Design the underside of a 20 kg benchtop centrifuge: it stands on this part and is carried by it.

Heights are from the bench; x and y from the rotor's axis, y to the rear.
- A steel chassis plate, 2 mm thick and 304 wide, has its underside at 40. It runs from y = -210 to 159.5, where it turns up.
- The body above starts at height 42. Its housing is 316 wide and ends at y = 161; its front panel meets the housing at y = -165, is 320 wide there and bows forward to y = -237.
- Rubber feet, 10 high and 22 across, are glued on at (±105, -185) and (±105, 128).
- M4 screws pass up through the chassis plate at (±136, ±102).
- The motor, 100 across, hangs down to height 24 on the axis and needs cooling air from below: at least 1,500 mm² of openings.
- An emergency cord is reached through a 14 mm hole at (-133, -178).
- One person lifts the machine by its two sides.
- Mains wiring lies above; ethanol is used for cleaning.

Volume: 3,000 a year.

Twenty kilograms stand on four feet, about 50 N each. I don't want that load to bend a plastic floor for years, so a hollow post rises above each foot straight to the steel plate. The plate lies inside the rim, which is cut down at the rear to let it pass.

The tray is injection moulded with 3 mm walls, in flame-retardant ABS because mains wiring lies above. Four tapered wells take the screws, with their heads sunk out of sight and 3 mm of plastic under each.

For lifting, a long scoop is cut under each side. It slopes at 42° and is about 30 mm deep in the middle, so fingers carry roughly 100 N a side on a broad face. The scoop fades out towards the ends, where the screw wells need the room.

Nine slots of 50 × 4 mm under the motor give about 1,770 mm² for air.

CAD program (CadQuery, mm):

```python
"""Base."""

import math
import cadquery as cq

HALF, REAR, JOINT_Y = 160, 161, -165  # JOINT_Y: where the front panel meets housing and lid
FOOT_H = 10
BASE_TOP = 42
WALL = 3
SEAM_X, SEAM_W, SEAM_DEPTH = 136, 0.8, 0.5
POST_Y, POST_BULGE, FRONT_Y, BOW, LEAN = -200, (151, -211.5), -218, 10, 9
SIDE_DRAFT = 1.5
BASE_INSET, BASE_TAPER, BASE_FRONT_TAPER, BASE_BOW = 1, 8, 2, 1
GRIP_R, GRIP_SLOPE = 360, 42
FEET = [(x, y) for x in (-105, 105) for y in (-185, 128)]
TOWERS = [(x, y) for x in (-136, 136) for y in (-102, 102)]
PLUG_AT = (-133, -178)
PLUG_D = 14
PLATE_T = 2
CHASSIS_HALF = 152
CHASSIS_FRONT = -210
VENT_W, VENT_H, VENT_PITCH = 4, 50, 12
M4_CLEAR = 4.5


def plan(z, forward, rear, inset, narrow=0, bow=BOW):
    """The outline from above: bowed front, corner posts and sides."""
    side = HALF - (JOINT_Y - POST_Y + forward) * math.tan(math.radians(SIDE_DRAFT)) - narrow
    post_y = POST_Y - forward
    bulge = (POST_BULGE[0] - 0.75 * narrow, POST_BULGE[1] - forward)
    seam = (SEAM_X - narrow / 2, FRONT_Y - forward)
    return (
        cq.Workplane("XY", origin=(0, 0, z))
        .moveTo(side, rear)
        .lineTo(side, post_y)
        .threePointArc(bulge, seam)
        .threePointArc((0, seam[1] - bow), (-seam[0], seam[1]))
        .threePointArc((-bulge[0], bulge[1]), (-side, post_y))
        .lineTo(-side, rear)
        .close()
        .offset2D(-inset, "intersection")
        .val()
    )


def seams(rear):
    """Two thin slabs in which the seam lines of panel, lid and base lie."""
    return (
        cq.Workplane("XY")
        .pushPoints([(-SEAM_X, rear - 210), (SEAM_X, rear - 210)])
        .rect(SEAM_W, 420)
        .extrude(260)
    )


def base_body(inset):
    """The base as a solid, with a grip scooped into each side."""
    top = plan(BASE_TOP, LEAN, REAR + BASE_INSET, BASE_INSET + inset)
    bottom = plan(FOOT_H, LEAN - BASE_FRONT_TAPER, REAR - BASE_TAPER, BASE_INSET + inset, BASE_TAPER, BASE_BOW)
    body = cq.Workplane(obj=cq.Solid.makeLoft([top, bottom], True))
    if inset:
        body = body.cut(cq.Workplane("XY").rect(1000, 1000).extrude(FOOT_H + inset))
    grip = (
        cq.Workplane("XY")
        .transformed(rotate=(0, 90 - GRIP_SLOPE, 0), offset=(HALF, 0, BASE_TOP))
        .moveTo(GRIP_R, 0)
        .circle(GRIP_R + inset)
        .extrude(80, both=True)
    )
    return body.cut(grip).cut(grip.rotate((0, 0, 0), (0, 0, 1), 180))


def chassis_plate(z, thickness, margin=0):
    h, front = CHASSIS_HALF + margin, CHASSIS_FRONT - margin
    return (
        cq.Workplane("XY", origin=(0, 0, z))
        .polyline([(-h, REAR + 5), (-h, front + 25), (-h + 25, front), (h - 25, front), (h, front + 25), (h, REAR + 5)])
        .close()
        .extrude(thickness)
        .edges("|Z and (not >Y)")
        .fillet(5)
    )


def cones(places, z, r_bottom, r_top, height):
    """Upright cones standing at height z."""
    cone = cq.Solid.makeCone(r_bottom, r_top, height)
    return (
        cq.Workplane("XY", origin=(0, 0, z))
        .pushPoints(places)
        .eachpoint(lambda loc: cone.moved(loc), useLocalCoordinates=True)
    )


seat = BASE_TOP - PLATE_T
base = (
    base_body(0)
    .cut(base_body(WALL))
    .cut(seams(POST_Y).cut(base_body(SEAM_DEPTH)))
    .cut(chassis_plate(seat, WALL, 0.5))
)

# posts carry the chassis on the feet
base = base.union(cones(FEET, FOOT_H + WALL, 10, 9.6, seat - FOOT_H - WALL))
base = base.cut(cones(FEET, FOOT_H + WALL, 7.8, 8.2, seat - FOOT_H - WALL))

# screw wells
base = base.union(cones(TOWERS, FOOT_H + 1, 8, 7.5, seat - FOOT_H - 1))
base = base.cut(cones(TOWERS, FOOT_H, 5.5, 5, seat - WALL - FOOT_H))
base = base.cut(cq.Workplane("XY").pushPoints(TOWERS).circle(M4_CLEAR / 2).extrude(BASE_TOP))

# air inlet and release plug
floor = cq.Workplane("XY", origin=(0, 0, FOOT_H))
base = base.cut(floor.rarray(VENT_PITCH, 1, 9, 1).slot2D(VENT_H, VENT_W, 90).extrude(WALL))
base = base.cut(
    cq.Workplane("XY", origin=(0, 0, FOOT_H)).pushPoints([PLUG_AT]).circle(PLUG_D / 2).extrude(WALL)
)

result = base
```
